A long toothed belt links the front and rear steering shafts of a robot base, and two free rollers press on its back to take up the slack. Each turns on the 6 mm shoulder of a screw, with 12 mm between a washer and the screw's head. The belt is 9 mm wide and runs midway between them at about 0.19 m/s, for less than a second at a time. It presses with up to 60 N, counting its own tension. The flanges of its pulleys guide it, with 1 mm of play to each side. The roller's height is set in a slotted bracket, so its diameter isn't tied to an exact belt length. Ten rollers a year will do, running dry.

Runs of under a second at 60 N do not justify ball bearings. Acetal turns directly on the steel shoulder: 60 N over 6 × 11.8 mm is 0.85 MPa.

The roller is 11.8 mm long, which leaves 0.2 mm of end play between washer and screw head. The 9 mm belt then has more than 1 mm to spare on each side, which covers its play between the pulleys' flanges, so the roller needs none of its own.

I make it 16 mm across, with a 6.1 mm bore that turns freely on the shoulder. Both are plain turned diameters with chamfered ends, and the piece comes off a lathe in one chucking; only the bore's far mouth is chamfered by hand after parting off.

The part in CadQuery (millimetres):

```python
"""Tension roller."""

import cadquery as cq

EDGE = 0.4
TENSION_D = 16
TENSION_L = 11.8
TENSION_BORE = 6.1
LEAD = 0.3

# The turned outside, chamfered at both ends
roller = (
    cq.Workplane("XY")
    .circle(TENSION_D / 2)
    .extrude(TENSION_L)
    .edges("%CIRCLE")
    .chamfer(EDGE)
)

# The bore gets a lead-in at both mouths
result = (
    roller.faces(">Z")
    .workplane()
    .hole(TENSION_BORE)
    .edges("%CIRCLE")
    .edges(cq.selectors.RadiusNthSelector(0))
    .chamfer(LEAD)
)
```
